People in the hall read a cart's state from a blue glow in the slot along its right side, as seen from the front. This liner spreads the light of an LED strip, 520 mm long, that sits on the slot's wall from 54 mm above the ledge upward. The slot has an upright steel wall and a level steel ledge, 78 mm deep, which meet in a 2 mm radius. Lengthwise there are 660 mm for the liner. A safety scanner looks along the slot, so nothing may stand more than 5 mm off the wall or the ledge. The hall is dry, with temperature swings of 30 K. There is one such liner on each of 60 carts a year.

The liner has to glow and still leave the scanner's view free, so it is a thin angle that lies against wall and ledge. Blue acrylic, 2 mm thick, carries the light and stays well within the 5 mm allowed.

It is laser-cut and bent hot over a form, which needs no mould. The upright leg is 54 mm high and ends just under the LED strip; the level leg is 57 mm wide. The length is 636 mm, longer than the strip at both ends. The bend's outer radius is 5 mm, so it clears the 2 mm radius in the steel corner. The front end of the upright leg is cut at a slant.

There are no holes. Over 30 K, acrylic this long grows about 1 mm more than steel, so elastic glue holds it.

CAD program (CadQuery, mm):

```python
"""Right liner."""

import cadquery as cq

SHEET = 2
LEDGE_Z = 212
CORE_X = 260
LINER_X, LINER_Y, LINER_Z, LINER_RAKE = 319, (-310, 326), 266, 45


def make_liner():
    """The status light's diffuser: it lies on the ledge and against the slot's wall.

    Drawn in the cart's place: the origin is on the floor under the cart's middle, the front is -y.
    The right slot's wall stands at x = 262, its ledge at z = 212."""
    front, rear = LINER_Y
    wall = CORE_X + SHEET
    r = 3
    bend_x, bend_z = wall + SHEET + r, LEDGE_Z + SHEET + r
    liner = (
        cq.Workplane("XZ", origin=(0, rear, 0))
        .moveTo(wall, LINER_Z)
        .lineTo(wall, bend_z)
        .tangentArcPoint((bend_x, LEDGE_Z), relative=False)
        .lineTo(LINER_X, LEDGE_Z)
        .lineTo(LINER_X, LEDGE_Z + SHEET)
        .lineTo(bend_x, LEDGE_Z + SHEET)
        .tangentArcPoint((wall + SHEET, bend_z), relative=False)
        .lineTo(wall + SHEET, LINER_Z)
        .close()
        .extrude(rear - front)
    )
    rake = (
        cq.Workplane("YZ", origin=(wall, 0, 0))
        .polyline([(front, LEDGE_Z + 6), (front + LINER_RAKE, LINER_Z), (front, LINER_Z)])
        .close()
        .extrude(SHEET)
    )
    return liner.cut(rake)


result = make_liner()
```
